A ball bearing of 25 × 37 × 7 mm locates a robot motor's rotor and must not shift under 164 N of thrust in either direction. A wave washer at the rotor's front bearing pushes the rotor toward this part with another 40 N, so this part bears up to 204 N. The bearing's outer ring rests on a shoulder and stands 0.2 mm proud of a recess in the bearing plate; this part has to press it home. The recess is 39.5 mm across and 2.2 mm deep, with three round-ended lobes 6 mm wide that reach to radius 24.5 mm at 90°, 210° and 330°, each with an M2 thread at radius 21.5 mm. The bearing's inner ring turns inside 33 mm, and a brake wheel runs behind the plate: its hub, 35 mm across, at 0.7 mm, and its wider parts from 7.5 mm on. Make 2,400 a year.

A stiff ring would clamp only if bearing and recess matched exactly. This one is meant to bend: the bearing stands 0.2 mm proud, and the three screws pull the lobes down by that much, so small errors in ring width and seat depth don't leave the outer ring loose.

Spring steel takes this bending without setting. At 1.5 mm thick the retainer stays below the plate's rear face, clear of the brake wheel. The heads of its M2 cap screws stand up to 1.5 mm out of that face, but pass 2.1 mm outside the wheel's hub.

The 33 mm hole leaves 2 mm of overlap on the outer ring and keeps off the turning parts. The body is 39 mm across and the lobes 5.5 mm wide, which gives 0.25 mm of play all round in the recess. The bearing's seat, not this part, does the centring.

The part is flat, so it is cut by laser from hard strip and needs no heat treatment afterwards.

The part in FreeCAD (millimetres):

```python
"""Arm bearing retainer. Clamps the rear bearing's outer ring on the plate's shoulder."""

import math
import FreeCAD as App
import Part
from FreeCAD import Vector

CLEARANCE = {2: 2.4, 2.5: 2.9, 3: 3.4, 4: 4.5, 5: 5.5, 6: 6.6, 8: 9}
ABUTMENT_W = 2
RETAINER_T = 1.5
RETAINER_RIM = 1
RETAINER_PLAY = 0.25
LOBE_ANGLES, LOBE_OUT, LOBE_SLOT = (90, 210, 330), 3, 6
PLATE_SCREW = 2
REAR_BEARING = (25, 37, 7)


def around(radius, angle, z=0):
    return Vector(radius * math.cos(math.radians(angle)), radius * math.sin(math.radians(angle)), z)


def lobe_screws(bearing, z=0):
    return [around(bearing + LOBE_OUT, angle, z) for angle in LOBE_ANGLES]


def lobes(bearing, width, height):
    end, r = bearing + LOBE_OUT, width / 2
    a, b = Vector(bearing, -r, 0), Vector(end, -r, 0)
    c, d = Vector(end, r, 0), Vector(bearing, r, 0)
    outline = Part.Wire([
        Part.LineSegment(a, b).toShape(),
        Part.Arc(b, Vector(end + r, 0, 0), c).toShape(),
        Part.LineSegment(c, d).toShape(),
        Part.LineSegment(d, a).toShape(),
    ])
    lobe = Part.Face(outline).extrude(Vector(0, 0, height))
    return [lobe.rotated(Vector(0, 0, 0), Vector(0, 0, 1), angle) for angle in LOBE_ANGLES]


bearing = REAR_BEARING[1] / 2
retainer = Part.makeCylinder(bearing + RETAINER_RIM, RETAINER_T)
retainer = retainer.multiFuse(lobes(bearing, LOBE_SLOT - 2 * RETAINER_PLAY, RETAINER_T)).removeSplitter()

holes = [Part.makeCylinder(bearing - ABUTMENT_W, RETAINER_T + 2, Vector(0, 0, -1))]
for point in lobe_screws(bearing, -1):
    holes.append(Part.makeCylinder(CLEARANCE[PLATE_SCREW] / 2, RETAINER_T + 2, point))
retainer = retainer.cut(holes)

result = retainer.removeSplitter()
Part.show(result)
```
